People step on to this plate, through a plastic mat, to be weighed. Four bearings below pass their weight to levers.

Datum: the middle of the top face; x across, y fore and aft.
- Bearings fixed to the underside at x = ±102, y = ±147.5.
- Two stiffening channels fixed to the underside, 40 mm wide and 350 mm long, along y at x = ±68.
- Two M5 screws from above at (-99, -85) and (99, 85), which hold guide posts.
- The mat drops over the plate. Inside it measures 268 x 370 mm at its rim, about 1 mm less at the plate's top, and its ribs rest on the top face.
- The fixed base lies 21.3 mm below the datum and must never be touched.
- Load: 1,780 N, on one foot at worst.
- Bearings that spread along y spoil the reading: 0.17 mm costs 0.1%.
- Indoors, wiped damp. 4,000 a year.

A flat plate alone would sag at its edges, which overhang the bearings by about 30 mm at the sides. So it becomes a shallow pan: 2.5 mm S355 sheet with a 17 mm skirt folded down all round. The skirt ends 4.3 mm above the base.

Outside it measures 265 x 367 mm, which leaves the mat 1.5 mm a side at its rim and about 1 mm at the plate's top.

The channels carry the load fore and aft, and the sheet spans 96 mm between them. Stress and spread under one foot are to be tested.

Laser cutting and folding suit a single sheet like this. The inside bend radius is 3.75 mm, and round reliefs at the corners let the four walls fold without tearing. The two 5.5 mm holes for the post screws are cut in the same blank. Bearings and channels are welded on afterwards.

The model, in FreeCAD:

```python
"""Platform."""

import math

import FreeCAD as App
import Part
from FreeCAD import Vector

MAT_Y = 197.5
MAT_RIB_PITCH = 18
PLATFORM_W, PLATFORM_L, PLATFORM_H, PLATFORM_T = 265, 367, 17, 2.5
CHECK_X = 5.5 * MAT_RIB_PITCH
CHECK_Y = 85
PLATFORM_POSTS = [(side * CHECK_X, MAT_Y + side * CHECK_Y) for side in (-1, 1)]


def wall(length, distance, t, radius, height):
    """A wall along x, bent down at y = -distance, with its ends relieved at the bend."""
    relief, bend = t, radius + t
    half = length / 2 - bend - relief
    y = bend - distance

    def arc_point(r, angle):
        a = math.radians(angle)
        return Vector(-half, y + r * math.cos(a), -bend + r * math.sin(a))

    outer = [arc_point(bend, angle) for angle in (90, 135, 180)]
    inner = [arc_point(radius, angle) for angle in (180, 135, 90)]
    profile = Part.Wire([
        Part.Arc(*outer).toShape(),
        Part.LineSegment(outer[-1], inner[0]).toShape(),
        Part.Arc(*inner).toShape(),
        Part.LineSegment(inner[-1], outer[0]).toShape(),
    ])
    strip = Part.Face(profile).extrude(Vector(2 * half, 0, 0))

    flap_length = length - 2 * (t + 0.2)
    flap = Part.makeBox(
        flap_length, t, height - bend, Vector(-flap_length / 2, -distance, -height)
    )
    return strip.fuse(flap)


def pan(width, length, t, radius, height):
    """Sheet under z = 0 with a wall bent down along each edge of the plan."""
    relief, bend = t, radius + t
    top_w, top_l = width - 2 * bend, length - 2 * bend
    part = Part.makeBox(top_w, top_l, t, Vector(-top_w / 2, -top_l / 2, -t))
    corners = [
        Part.makeCylinder(relief, t + 2, Vector(sx * top_w / 2, sy * top_l / 2, -t - 1))
        for sx in (-1, 1)
        for sy in (-1, 1)
    ]
    part = part.cut(corners)
    front = wall(width, length / 2, t, radius, height)
    side = wall(length, width / 2, t, radius, height)
    for body, angle in ((front, 0), (side, 90), (front, 180), (side, 270)):
        part = part.fuse(body.rotated(Vector(0, 0, 0), Vector(0, 0, 1), angle))
    return part.removeSplitter()


platform = pan(PLATFORM_W, PLATFORM_L, PLATFORM_T, 1.5 * PLATFORM_T, PLATFORM_H)
posts = [
    Part.makeCylinder(2.75, PLATFORM_H + 1, Vector(x, y - MAT_Y, -PLATFORM_H))
    for x, y in PLATFORM_POSTS
]

result = platform.cut(posts)
Part.show(result)
```
